A 1.2 kg battery rides in a backpack under a metal bridge, and it must not rattle as the wearer walks. Design the piece that fills the space between them.

The datum is the middle of the battery's top face. The battery is 132 mm long, 90 mm wide and 65 mm high, with its long edges rounded to 6 mm, and its height may vary by 1 mm. The bridge's underside is 4 mm above the nominal top. It covers 104 mm of the battery's length, and is flat for 41 mm to either side of the middle before it curves down. Four M3 studs, which hold circuit boards on the bridge, come through it 45 mm to either side of the middle along the battery and 33 mm to either side across. They stand 3 mm below its underside.

The part stays on the battery when the bridge is lifted off. The pack is dry and warm inside. Two a year are enough.

The gap is 4 mm but may be anything from 3 to 5 mm, so the filler has to be springy. A 6 mm foam sheet is squeezed by 2 mm at the nominal height. It still has 1 mm of squeeze on the lowest battery and 3 mm on the highest, so it always presses.

The pad is 76 mm along the battery and 72 mm across. Across, it ends 5 mm before the bridge begins to curve and 3 mm before the battery's rounded edges, so it is squeezed evenly and glued on flat plastic throughout. Along the battery it stays 14 mm inside each edge of the bridge, and ends 5.5 mm short of the studs.

The pad can't keep those studs off the battery. Their tips are only 1 mm above a battery of nominal height and touch the highest one, and a jolt that squeezes the foam further presses them into the case. The bridge's designer is therefore asked to have all four studs cut 3 mm shorter, flush with the bridge's underside, before a battery is fitted. They still fill their threaded holes through the bridge's whole thickness, and even the highest battery then has 3 mm of room below them. The pad keeps its size.

It is cut from sheet by laser. The 6 mm corner radii leave no sharp corner to peel. Glue on the battery side keeps it in place during a battery change.

The model, in build123d:

```python
"""Battery pad, unsqueezed. The origin is its own middle, 3 mm above the middle of the battery's top face; x runs along the battery."""

import math
from build123d import *

STOP_SLOT = 8.5
BATTERY_PAD = 6


def outline(*corners):
    """A face whose edge runs anticlockwise round circles (x, y, r); r = 0 is a sharp corner, and a negative r a hollow."""
    if len(corners) == 1:
        return Pos(*corners[0][:2]) * Face(Wire.make_circle(corners[0][2]))
    sides = []
    for (x0, y0, r0), (x1, y1, r1) in zip(corners, corners[1:] + corners[:1]):
        angle = math.atan2(y1 - y0, x1 - x0) - math.acos((r0 - r1) / math.hypot(x1 - x0, y1 - y0))
        out = Vector(math.cos(angle), math.sin(angle))
        sides.append((Vector(x0, y0) + out * r0, Vector(x1, y1) + out * r1))
    edges = []
    for (start, end), (following, _) in zip(sides, sides[1:] + sides[:1]):
        edges.append(Edge.make_line(start, end))
        if (following - end).length > 1e-6:
            edges.append(Edge.make_tangent_arc(end, end - start, following))
    return Face(Wire(edges))


def plate(thick, corners, holes=(), slots=(), windows=()):
    """A flat piece about z = 0, with holes (x, y, d), stop slots and windows."""
    with BuildPart() as flat:
        with BuildSketch():
            add(outline(*corners))
            for window in windows:
                add(outline(*window), mode=Mode.SUBTRACT)
            for arc in slots:
                SlotArc(arc, STOP_SLOT, mode=Mode.SUBTRACT)
            for x, y, d in holes:
                with Locations((x, y)):
                    Circle(d / 2, mode=Mode.SUBTRACT)
        extrude(amount=thick / 2, both=True)
    return flat.part


def window(x0, y0, x1, y1, r=6):
    return [(x0 + r, y0 + r, r), (x1 - r, y0 + r, r), (x1 - r, y1 - r, r), (x0 + r, y1 - r, r)]


result = plate(BATTERY_PAD, window(-38, -36, 38, 36))
```
